Four thin leads pass through the middle of a robot's forearm drive, where a hollow shaft with a 29 mm bore spins at up to 2,850 rpm. I need a tube that keeps the leads off that shaft and its grease.

Distances count backward from the front face of the aluminium flange that turns with the forearm. The tube is fixed in that flange's 27 mm bore, which is about 11 mm long, and turns with it. The spinning shaft begins 14 mm back. A rubber lip seal for a 25 mm shaft, 7 mm wide, stands in the housing from 82 to 89 mm back with its lip toward the front, and the wall around it ends at 92 mm. The tube enters the seal as the drive is put together. Plugs of 10 by 14 mm must pass, also through a nylon edge bush, 1.2 mm in the wall and 24 mm across its collar, that is pushed into the rear end. Quantity: 1,500 a year.

The plug is 17.2 mm across its corners, and the bush takes 2.4 mm, so the bore must exceed 19.6 mm. I make it 21. With 25 mm outside, as the seal asks, the wall is 2 mm and the spinning shaft clears it by 2 mm all round, except at the shaft's front edge, which lies over the tube's taper and clears it by 1.5 mm.

Turned C45 gives the seal's lip a harder track than aluminium would, and stays stiff at that wall. The front 12 mm is 27.08 mm across, a press fit 0.08 mm tight in the flange. From there it tapers to 25 mm over the next 4 mm.

The tube is 96 mm long, which carries it through the seal and 4 mm past the wall, so the bush sits in the open. Its rear end is chamfered to slip under the lip, down to 22.5 mm over the last 3 mm. A 25 mm shaft that enters against the lip needs that much; a chamfer that stopped at 23.4 mm would be 0.9 mm too wide at its end, and could catch the lip and fold it. The bore's chamfer there is only 0.3 mm, which leaves a rim 0.45 mm wide. The bush goes in only once the tube is through the seal, since its collar would meet the lip first. The mouth in front is chamfered by 1.5 mm for the leads.

The model, in OpenSCAD:

```openscad
// Cable guide.

$fn = 96;

LEAD = 0.5;  // lead-in chamfer of seats and spigots

ROLL_SEAL = [25, 35, 7];  // on the cable guide: shaft, outside, width

// lines the bore of the spinning shaft, and passes through the lip seal behind it
GUIDE_D = 27;
GUIDE_BORE = 21;
GUIDE_LENGTH = 96;

// pressed in flush, 0.08 tight; the rear end enters against the seal's lip
GUIDE_SECTION = [
    [GUIDE_BORE / 2, 1.5],
    [GUIDE_BORE / 2 + 1.5, 0],
    [GUIDE_D / 2 + 0.04 - LEAD, 0],
    [GUIDE_D / 2 + 0.04, LEAD],
    [GUIDE_D / 2 + 0.04, 12],
    [ROLL_SEAL[0] / 2, 16],
    [ROLL_SEAL[0] / 2, GUIDE_LENGTH - 3],
    [ROLL_SEAL[0] / 2 - 1.25, GUIDE_LENGTH],
    [GUIDE_BORE / 2 + 0.3, GUIDE_LENGTH],
    [GUIDE_BORE / 2, GUIDE_LENGTH - 0.3]
];

module guide() {
    rotate_extrude()
        polygon(GUIDE_SECTION);
}

guide();
```
